Under each corner of a walking robot's foot, a stud must pass the ground load into the free end of a force-sensing beam and bite into artificial turf of 30 mm pile. It seats on the beam's flat underside, which is 12 mm wide and has an M3 thread 6 mm deep square to it; that thread is the datum. The beam ends 4 mm beyond the thread's axis. On hard floor the beam must stay at least 9 mm clear. One stud may carry the robot's whole 54 N, and an estimated 460 N when a foot lands hard. Thirty-two a year, with spares changed by hand key.

The stud meets turf, hard floors and other robots' feet, so I make it of acetal: tough, and kind to whatever it treads on. It is round, so it is turned from rod and parted off.

The seat is 12 mm across, the width of the beam. It stands 2 mm over the beam's end; the 92 mm² that still bear take 460 N at 5 MPa. A straight band of 3 mm is followed by a taper to 9 mm at the tip, which helps it into the pile. Its height of 11 mm keeps the beam clear of a hard floor.

An M3 x 10 cap screw goes up through the middle. A 6 mm bore takes its head and leaves 5 mm of plastic under it, so 5 mm of screw enters the beam. The head ends 3 mm inside the tip, clear of a hard floor.

The tip is a ring of π/4 x (9² - 6²) = 35 mm². A 460 N landing presses it with 13 MPa, well within what acetal bears.

CAD program (CadQuery, mm):

```python
"""Cleat. Its seat lies on z = 0 and its tip points up."""

import cadquery as cq

CLEAR = {2: 2.2, 2.5: 2.7, 3: 3.4, 4: 4.5}  # clearance holes by thread
CLEAT_D, CLEAT_TIP, CLEAT_HIGH, CLEAT_BAND, CLEAT_GRIP, CLEAT_BORE = 12, 9, 11, 3, 5, 6

cleat = (
    cq.Workplane("XZ")
    .polyline([
        (CLEAR[3] / 2, 0),
        (CLEAT_D / 2, 0),
        (CLEAT_D / 2, CLEAT_BAND),
        (CLEAT_TIP / 2, CLEAT_HIGH),
        (CLEAT_BORE / 2, CLEAT_HIGH),
        (CLEAT_BORE / 2, CLEAT_GRIP),
        (CLEAR[3] / 2, CLEAT_GRIP),
    ])
    .close()
    .revolve(360, (0, 0, 0), (0, 1, 0))
)

result = cleat
```
